This end shield closes a 70 mm motor can of 60.05 mm bore, with four M2.5 threads on a 65 mm circle, the first 22.5° anticlockwise (seen from above) from the side away from the joint, and measured up from the can's rim it holds a 21 × 5 mm shaft bearing at 2 to 7 mm, while the windings (45.6 to 56.4 mm in diameter) end 2 mm below the rim. A 9 mm belt centred at 14.5 mm runs toward the driven joint on a 26 mm pulley, pulling with up to 107 N; its idler turns on an M3 screw 24 mm toward the joint and 10 mm to the right as one faces it, seated at 4 mm, and a 53 mm round sensor board sits at 22 mm, with three 5.8 mm wide notches to locate it, which run from 23.5 mm radius to its edge (one opposite the joint, two at right angles), and two M2.5 screws at the same radius, 60° either side of the first notch. The room is 70.3 mm across up to 8 mm, then 60 mm across up to 33 mm; 400 are needed a year.

Shaft bearing, idler and sensor all have to agree with the motor's axis, so one turned piece carries the three. Its 60 mm spigot centres it in the can, and the 21.01 mm bearing seat is cut on the same axis. The bearing's outer ring slides in and has 0.2 mm of end play, so the shaft is not squeezed when it warms.

Above the 70 mm flange stands a tower, 53 mm outside and 41 mm inside, which clears the pulley by 7.5 mm all round. Milling opens its side toward the joint for belt and idler. The tower's top is milled down to the board's seat, and leaves three pillars 2 mm high that centre the board.

The idler's M3 thread goes through 5 mm of plate. The underside stays 1 mm clear of the windings. 6061 is strong enough for a belt pull of 107 N and machines quickly.

CAD program (build123d, mm):

```python
"""Motor shield. z runs up the motor's axis, with the can's rim at z = 29; the joint lies toward -x."""

import math
from build123d import *

SEAT_6801 = 21.01
END_PLAY = 0.2
TOWER_D = 53
TOWER_TOP = 51
UPPER_Z = 31
PILLAR_D = 5.6
PILLAR_TOP = 53
CAN_D = 70
SHIELD_Z = 29
SHIELD_TOP = 33
IDLER = (-27, 10)
THROW = 3
PITCH = {2.5: 0.45, 3: 0.5, 4: 0.7, 5: 0.8, 6: 1, 8: 1.25, 10: 1.5}
CLEAR = {2.5: 2.9, 3: 3.4, 4: 4.5, 5: 5.5, 6: 6.6, 8: 9}
CUT = Mode.SUBTRACT
CENTRE = [(0, 0)]


def polar(r, angle, x=0, y=0):
    return (x + r * math.cos(math.radians(angle)), y + r * math.sin(math.radians(angle)))


def circle_of(pcd, count, start=0, x=0):
    return [polar(pcd / 2, start + 360 * k / count, x) for k in range(count)]


TOWER_SCREWS, ENCODER_SCREWS = ([polar(23.5, a) for a in angles] for angles in ((90, 180, 270), (120, 240)))
SHIELD_SCREWS = circle_of(65, 4, 22.5)


def disc(d, places=CENTRE):
    with BuildSketch() as sketch:
        with Locations(*places):
            Circle(d / 2)
    return sketch.sketch


def corner(before, at, after):
    """A rounded corner (x, y, radius): where its arc starts, its middle, where it ends, and the angle that it turns through."""
    a, p, b = (Vector(*v[:2]) for v in (before, at, after))
    r, u, v = at[2] if len(at) > 2 else 0, (p - a).normalized(), (b - p).normalized()
    turn = math.atan2(u.cross(v).Z, u.dot(v))
    lead = r * abs(math.tan(turn / 2))
    return p - u * lead, p + (v - u).normalized() * (r / math.cos(turn / 2) - r) if r else None, p + v * lead, math.degrees(turn)


def outline(points):
    """A polygon; a third number rounds that corner."""
    arcs = [corner(points[k - 1], p, points[(k + 1) % len(points)]) for k, p in enumerate(points)]
    with BuildSketch() as sketch:
        with BuildLine():
            for k, (start, middle, end, _) in enumerate(arcs):
                if (start - arcs[k - 1][2]).length > 1e-6:
                    Line(arcs[k - 1][2], start)
                if middle is not None:
                    ThreePointArc(start, middle, end)
        make_face()
    return sketch.sketch


def rect(x0, x1, y0, y1, r=0, grow=0):
    return outline([(x, y, r + grow) for x, y in ((x0 - grow, y0 - grow), (x1 + grow, y0 - grow), (x1 + grow, y1 + grow), (x0 - grow, y1 + grow))])


def shifted(points, x=0, y=0):
    return [(p[0] + x, p[1] + y, *p[2:]) for p in points]


def pad(sketch, z0, z1, plane=Plane.XY, mode=Mode.ADD):
    extrude(plane.offset(z0) * sketch, z1 - z0, dir=plane.z_dir, mode=mode)


def pocket(sketch, z0, z1, plane=Plane.XY):
    pad(sketch, z0, z1, plane, CUT)


def turned(profile, plane=Plane.XY, mode=Mode.ADD):
    """Revolves (diameter, z) about the plane's z axis."""
    revolve(plane.location * (Plane.XZ * outline([(p[0] / 2, *p[1:]) for p in profile])), Axis(plane.origin, plane.z_dir), mode=mode)


def drilled(places, d, z0, z1, plane=Plane.XY):
    pocket(disc(d, places), z0, z1, plane)


def tapped(places, m, mouth, end, plane=Plane.XY):
    """Blind threads; the tap drill goes three pitches further."""
    drilled(places, m, mouth, end, plane)
    drilled(places, m - PITCH[m], end, end + math.copysign(3 * PITCH[m], end - mouth), plane)


TOWER = [(TOWER_D, PILLAR_TOP), (41, PILLAR_TOP), (41, 37), (18.5, 37), (18.5, UPPER_Z + 5 + END_PLAY), (SEAT_6801, UPPER_Z + 5 + END_PLAY)]
MOTOR_SHIELD = [(22, 28), (56, 28), (58, 27), (59, 27), (60, 27.5), (60, SHIELD_Z), (CAN_D, SHIELD_Z), (CAN_D, 32.5), (69, SHIELD_TOP), (TOWER_D, SHIELD_TOP), *TOWER, (SEAT_6801, 28.5)]


def tower_top(way):
    """The encoder board's seat, with three pillars that centre the board and stand through it."""
    pocket(disc(TOWER_D + 1) - disc(PILLAR_D, [(way * x, y) for x, y in TOWER_SCREWS]), TOWER_TOP, PILLAR_TOP)
    tapped([(way * x, y) for x, y in ENCODER_SCREWS], 2.5, TOWER_TOP, TOWER_TOP - 7.5)


with BuildPart() as shield:
    turned(MOTOR_SHIELD)
    tower_top(-1)
    pocket(rect(-40, -7, -30, 30), 37, TOWER_TOP)
    pocket(rect(-40, -13, -30, 30), SHIELD_TOP, 37)
    drilled([polar(16.2, a) for a in range(-108, 109, 36)], 8, 27, 37)
    drilled(SHIELD_SCREWS, CLEAR[2.5], SHIELD_Z, SHIELD_TOP)
    drilled(shifted([IDLER], THROW), 3, 27, SHIELD_TOP)

result = shield.part
```
